- Left half of the exposed tube frame on a toy buggy's body. It must look like bent tube and carry the toy upside down, about 6.4 N on this half.
- Coordinates in mm from the vehicle's centre at floor level: x left, y rearward, z up.
- Cockpit: side face at x = 40.5, with 4.3 mm locating holes, 1.4 deep, and 2 mm screws at (y, z) = (−16, 135) and (70, 136).
- Side panel: inner face at x = 46; it shares those screws and has two more at (−39, 140) and (46, 133).
- Roof underside, falling 6° to the rear: 2 mm screws at (35, 15.9, 175.1), (34.5, 54.7, 171.0) and (28.5, 88.5, 167.5).
- Grille and windscreen pegs, 2.6 × 3 along x, with shoulders at (36, −94, 147.3), (27, −94, 134.5), (39, −19, 152.5) and (33, 8, 169).
- The right half meets it at x = 0, with 1.8 mm holes at (65.3, 167.1) and (100, 136).
- Yearly need: 60,000.

A frame of bent wire would need a jig and a welder for every piece. At this volume one ABS moulding gives all the tubes and seats at once.

The bars are solid, 4.4 mm across, with slightly larger knots where they meet. Upside down, the roof rail spans about 50 mm from its front knot to the hoop: 6.4 × 50/4 = 80 N mm on 8.4 mm³ is about 10 MPa, low for ABS.

The side tubes run at x = 43.5, so their outer faces stay 0.3 mm inside the panel. Round pads from x = 40.5 to 46 seat the panel at its four screws. Two of them also bear on the cockpit and carry on as 4.2 mm spigots, 1.3 mm long, which locate the half before its screws go in.

The sockets for the pegs open inward, so grille and windscreen frame are trapped when the right half closes. Two half cross bars end at x = 0 in 1.7 mm spigots.

The model, in CadQuery:

```python
"""Left cage."""

from math import radians, tan
import cadquery as cq

DRAFT = 0.6
SMALL_PILOT = 1.55
SMALL_CLEAR = 2.2
TUBE, SIDE_X, PANEL_X = 4.4, 43.5, 46
SHEET = 1
FLOOR_HALF = 40.5
ROOF_AT, ROOF_TILT, ROOF_SCREWS = (0, 16, 176.1), -6, [(35, 0), (34.5, 39), (28.5, 73)]
PANEL_SCREWS, THROUGH_SCREWS = [(-39, 140), (46, 133)], [(-16, 135), (70, 136)]
NOSE, CHIN, COWL, BROW, TAIL = (39, -94, 147.3), (30, -94, 134.5), (42, -19, 152.5), (36, 8, 169), (37, 100, 136)
PEG_D = 2.6
PEG_L = 3
SOCKET_L = 3
SPIGOT_D = 4.2
SPIGOT_L = 1.3


def slope(length, angle=DRAFT):
    return abs(length) * tan(radians(angle))


def discs(d, start, end, centres):
    """Round pads along X, from start to end."""
    return cq.Workplane("YZ", origin=(start, 0, 0)).pushPoints(centres).circle(d / 2).extrude(end - start)


def turned(profile, centres):
    """Revolves points (radius, place along X) about each centre."""
    solid = cq.Workplane("XY").polyline([(x, r) for r, x in profile]).close().revolve(360, (0, 0), (1, 0)).val()
    return cq.Workplane(obj=cq.Compound.makeCompound([solid.translate(cq.Vector(0, y, z)) for y, z in centres]))


def hole(d, mouth, end, centres, lead=0.3, grips=False):
    """A cored hole with a lead-in; a deep one has draft, unless it grips a pin or bears on one."""
    way, r = (1 if end > mouth else -1), d / 2
    taper = slope(end - mouth) / 2 if abs(end - mouth) > 3 and not grips else 0
    return turned([(0, mouth), (r + taper + lead, mouth), (r + taper, mouth + way * lead), (r - taper, end), (0, end)], centres)


def rod(a, b, d):
    way = cq.Vector(*b) - cq.Vector(*a)
    return cq.Workplane(obj=cq.Solid.makeCylinder(d / 2, way.Length, cq.Vector(*a), way))


def tubes(runs, d=TUBE):
    """Round bars along each run of points, with a knot at each point."""
    body = cq.Workplane("XY")
    knot = cq.Workplane("XY").sphere(d / 2 + 0.2).rotate((0, 0, 0), (0, 1, 0), 35).rotate((0, 0, 0), (1, 0, 0), 20)
    for point in dict.fromkeys(p for run in runs for p in run):
        body = body.union(knot.translate(point))
    for run in runs:
        for a, b in zip(run, run[1:]):
            body = body.union(rod(a, b, d))
    return body


ROOF = cq.Location(cq.Vector(*ROOF_AT), cq.Vector(1, 0, 0), ROOF_TILT)


def roof_knot(x, y):
    return (ROOF * cq.Location(cq.Vector(x, y, -SHEET - 2.8))).toTuple()[0]


def cage_runs():
    """The centre lines of the left half's tubes."""
    side = lambda y, z: (SIDE_X, y, z)
    front, middle, rear = (roof_knot(*p) for p in ROOF_SCREWS)
    hoop = roof_knot(34.2, 50)
    scuttle, pillar = (side(*p) for p in PANEL_SCREWS)
    hinge, quarter = (side(*p) for p in THROUGH_SCREWS)
    waist, strut, sill_front, sill_rear = side(39, 139), side(56, 137.5), side(-19, 107), side(41, 105.5)
    return [[CHIN, NOSE, scuttle, hinge, side(8, 126), side(34, 131.5), waist, strut, quarter, TAIL],
            [scuttle, sill_front, sill_rear, pillar, waist, hoop],
            [CHIN, (38, -62, 134), scuttle],
            [sill_front, hinge, COWL, BROW, front, middle, hoop, rear, TAIL],
            [hinge, front], [strut, rear]]


def cage_bars():
    """Where the half cross bars start."""
    return [roof_knot(34.2, 50), TAIL]


cage = tubes(cage_runs())

for x, y, z in cage_bars():
    r = (TUBE - 0.1) / 2
    cage = cage.union(turned([(0, x), (r, x), (r - slope(x), 0), (0, 0)], [(y, z)]))
    # spigots
    cage = cage.union(turned([(0, 0), (0.85, 0), (0.85, -2), (0.5, -2.5), (0, -2.5)], [(y, z)]))

roof = cq.Plane(ROOF)
for p in ROOF_SCREWS:
    cage = cage.union(cq.Workplane(roof).workplane(offset=-SHEET).pushPoints([p]).circle(5.2 / 2).extrude(SHEET - 7.4))
    cage = cage.cut(cq.Workplane(roof).pushPoints([p]).circle(SMALL_PILOT / 2).extrude(-6.7))

for x, y, z in (NOSE, CHIN, COWL, BROW):
    cage = cage.union(discs(5.2, x + 0.3, x - SOCKET_L, [(y, z)]))
    cage = cage.cut(hole(PEG_D + 0.1, x - SOCKET_L, x - SOCKET_L + PEG_L + 0.2, [(y, z)], 0.5, grips=True))
    cage = cage.cut(discs(5.2, x - SOCKET_L, x - SOCKET_L - 4, [(y, z)]))

cage = cage.union(discs(5.6, FLOOR_HALF, PANEL_X, PANEL_SCREWS + THROUGH_SCREWS))
r, tip = SPIGOT_D / 2, FLOOR_HALF - SPIGOT_L
cage = cage.union(turned([(0, tip), (r - 0.3, tip), (r - 0.02, tip + 0.3), (r, FLOOR_HALF), (0, FLOOR_HALF)], THROUGH_SCREWS))  # they locate it on the cockpit
cage = cage.cut(hole(SMALL_PILOT, PANEL_X, FLOOR_HALF, PANEL_SCREWS, grips=True))
cage = cage.cut(hole(SMALL_CLEAR, PANEL_X, SIDE_X, THROUGH_SCREWS))
cage = cage.cut(hole(SMALL_CLEAR + 0.1, tip, SIDE_X, THROUGH_SCREWS, 0.1))

result = cage
```
